Switch and brake leads of a router's Z axis meet on a small circuit board, which needs a closed box against chips and dust on the back of the slide's base. From the centre of an 18 x 18 mm cable opening in that base, M4 threads stand at 25 mm left, 8 mm up and at 37 mm right, 62 mm up; the base's face ends 93 mm to the left, 57 mm to the right and 75 mm above. The board is 76 x 36 x 1.6 mm with four M3 holes on 66 x 12 mm, and needs 3 mm free beneath it. Two leads come through the opening, two more and the outgoing cable from below and one from above, through three M12 x 1.5 glands 17 mm across, one of them with a two-hole insert for the two leads from below; a clear lid must show the board's lamps. The box rides on the moving carriage, and 300 are needed a year.

A moulded box would need a tool that 300 a year don't repay, so this one is milled from 30 mm plate. It measures 90 x 84 x 26 mm and stays inside the base's edges.

The upper and lower walls are 6 mm thick for the glands' threads, the side walls 4 mm. The gland holes are 12.5 mm from the back, which keeps the 17 mm glands 4 mm off the base. The room's corners have 8 mm radii, and the metal left there takes the lid's four M3 threads.

The board stands on two ledges, 7 mm from the back. Between them the pocket goes down to a 3 mm floor, which gives 4 mm for solder and leads. An 18 x 16 mm slot in the floor overlaps the base's opening by 12 mm; it sits higher than the opening to stay inside the lower wall. Two M4 screws through the floor hold the box.

The part in FreeCAD (millimetres):

```python
"""Junction box.

The origin is the middle of the box's back, 7 to the right of the centre of the base's opening and 32 above it.
x runs to the right, y up and z away from the base.
"""

import math

import FreeCAD as App
import Part
from FreeCAD import Vector

PITCH = {2.5: 0.45, 3: 0.5, 4: 0.7, 5: 0.8, 6: 1, 8: 1.25, 10: 1.5}
TAP_DRILL = {2.5: 2.05, 3: 2.5, 4: 3.3, 5: 4.2, 6: 5, 8: 6.8, 10: 8.5}
CLEARANCE = {2.5: 2.9, 3: 3.4, 4: 4.5, 5: 5.5, 6: 6.6, 8: 9}
DEPTH = dict(boom=15, grip=8, housing=14, arm=16, buffer=7, switch=7, end=15, dowel=8, pivot=6, key=5, cover=12, cap=7.5, side=13, bracket=10, pinch=14, spindle=9.5,
             earth=7, socket=6.5, fitting=8.5, lid=8, grease=6)  # of blind threads and pin holes
DOWN = Vector(0, 0, -1)


def grid(first, second):
    return [(a, b) for a in first for b in second]


def both(size, about=0):
    return about - size, about + size


BOX_SIZE = (90, 84, 26)
BOX_WALLS = (4, 6)
BOX_FLOOR = 3
BOX_R = 8
LID_SCREWS, BOX_SCREWS, BOX_SLOT = grid(both(40.5), both(37.5)), [(-32, -24), (30, 30)], (-7, -27, 18, 16)
GLAND_Z, GLAND_THREAD, LOWER_GLANDS, UPPER_GLANDS = 12.5, (12, 1.5), (-25, 24), (15,)
BOARD_Y = 7
BOARD_Z = 7
BOARD_HOLES = grid(both(33), (0, 12))
LEDGE_X, LEDGE_Y = 28, (3, 23)


def bore(diameter, depth, spot, way=DOWN):
    return Part.makeCylinder(diameter / 2, depth, Vector(*spot), way)


def tapped(size, depth, spot):
    """A blind thread, drilled three pitches deeper."""
    return [bore(size, depth, spot), bore(TAP_DRILL[size], depth + 3 * PITCH[size], spot)]


def outline(points, z=0):
    """A face at height z through rounded corners (u, v, radius)."""
    corners = [Vector(u, v, z) for u, v, r in points]
    arcs = []
    for i, corner in enumerate(corners):
        radius = points[i][2]
        back = (corners[i - 1] - corner).normalize()
        ahead = (corners[(i + 1) % len(corners)] - corner).normalize()
        inward = (back + ahead).normalize()
        half = back.getAngle(ahead) / 2
        reach = radius / math.tan(half)
        middle = corner + inward * (radius / math.sin(half) - radius)
        arcs.append((corner + back * reach, middle, corner + ahead * reach))
    edges = []
    for i, arc in enumerate(arcs):
        edges.append(Part.LineSegment(arcs[i - 1][2], arc[0]).toShape())
        edges.append(Part.Arc(*arc).toShape())
    return Part.Face(Part.Wire(edges))


def slot_outline(u, v, width, length, radius=3.5):
    return [(u + a * width / 2, v + b * length / 2, radius) for a, b in ((-1, -1), (1, -1), (1, 1), (-1, 1))]


BOX_OUTLINE = slot_outline(0, 0, *BOX_SIZE[:2], 4)
BOX_ROOM = slot_outline(0, 0, *(s - 2 * w for s, w in zip(BOX_SIZE, BOX_WALLS)), BOX_R)
BOARD_SCREWS = [(u, BOARD_Y + v) for u, v in BOARD_HOLES]
ROOM_X, ROOM_Y = BOX_ROOM[2][:2]
WELL_SIDE = [(ROOM_X, -ROOM_Y, BOX_R), (ROOM_X, LEDGE_Y[0], 4.5), (LEDGE_X, LEDGE_Y[0], 3), (LEDGE_X, LEDGE_Y[1], 3), (ROOM_X, LEDGE_Y[1], 4.5), (ROOM_X, ROOM_Y, BOX_R)]
BOX_WELL = [*WELL_SIDE, *((-u, v, r) for u, v, r in WELL_SIDE[::-1])]

depth = BOX_SIZE[2]
box = outline(BOX_OUTLINE).extrude(Vector(0, 0, depth))
box = box.cut(outline(BOX_ROOM, BOARD_Z).extrude(Vector(0, 0, depth)))
box = box.cut(outline(BOX_WELL, BOX_FLOOR).extrude(Vector(0, 0, depth)))  # room under the board, between its two ledges
box = box.removeSplitter()
box = box.cut(outline(slot_outline(*BOX_SLOT)).extrude(Vector(0, 0, BOX_FLOOR)))

holes = [bore(CLEARANCE[4], BOX_FLOOR, (x, y, BOX_FLOOR)) for x, y in BOX_SCREWS]
holes += [bore(3, BOARD_Z, (x, y, BOARD_Z)) for x, y in BOARD_SCREWS]
for x, y in LID_SCREWS:
    holes += tapped(3, DEPTH["lid"], (x, y, depth))
holes += [bore(GLAND_THREAD[0], BOX_WALLS[1], (x, -BOX_SIZE[1] / 2, GLAND_Z), Vector(0, 1, 0)) for x in LOWER_GLANDS]
holes += [bore(GLAND_THREAD[0], BOX_WALLS[1], (x, BOX_SIZE[1] / 2, GLAND_Z), Vector(0, -1, 0)) for x in UPPER_GLANDS]
for hole in holes:
    box = box.cut(hole)

result = box.removeSplitter()
Part.show(result)
```
